- Purpose: grip and cushioning for the driven wheels of an indoor cleaning robot, on smooth floors that are often damp.
- Rolling diameter: 165 mm, set by the axle's height.
- Datum: the motor's mounting face, counted outward along the axle.
- Hub: an aluminium drum whose radius falls from 63.4 mm at 12 mm to 62.55 mm at 60 mm.
- A screwed cover closes the drum's inner end, from 8.5 to 12 mm, at up to 63.2 mm radius. It must come off with the tyre in place.
- Room: the wheel runs in a slot from 3 to 63 mm.
- Load: 200 N standing, 350 N on a sill; up to 12 N m of drive torque.
- Quantity: 4,000 a year.

The tyre has to pass 12 N m to a smooth, tapered drum. I mould it in natural rubber for grip and bond it on. The bond sees 12,000 / 63 = 190 N over about 19,000 mm², or 0.01 MPa, so the drum needs no ribs or keys.

It spans 6 to 60 mm, which leaves 3 mm to each side of the slot. The rubber is 19 to 20 mm thick and its shoulders are rounded R7.

Over the cover the bore flares outward. It stands at least 0.4 mm clear there, so the cover lifts out without cutting the bond.

Two grooves, 3 mm wide and 1.5 mm deep, run round the tread and take up water. They would lock a one-piece tread ring, so that part of the mould opens in two halves.

The model, in CadQuery:

```python
"""Tyre."""

import cadquery as cq

TYRE_D = 165
TYRE_SPAN = (6, 60)
HUB_R = 63.4
HUB_FACE = 12
HUB_DRAFT = 0.85


def make_tyre():
    (low, high), r = TYRE_SPAN, TYRE_D / 2
    tread = [p for z in (low + 13, high - 13) for p in ((r, z - 1.5), (r - 1.5, z - 0.8), (r - 1.5, z + 0.8), (r, z + 1.5))]
    return (
        cq.Workplane("XZ")
        .polyline([(HUB_R + 0.8, low), (r, low), *tread, (r, high), (HUB_R - HUB_DRAFT, high), (HUB_R, HUB_FACE)])
        .close()
        .revolve(360, (0, 0, 0), (0, 1, 0))
        .faces("<Z or >Z")
        .edges(cq.selectors.RadiusNthSelector(-1))
        .fillet(7)
    )


result = make_tyre()
```
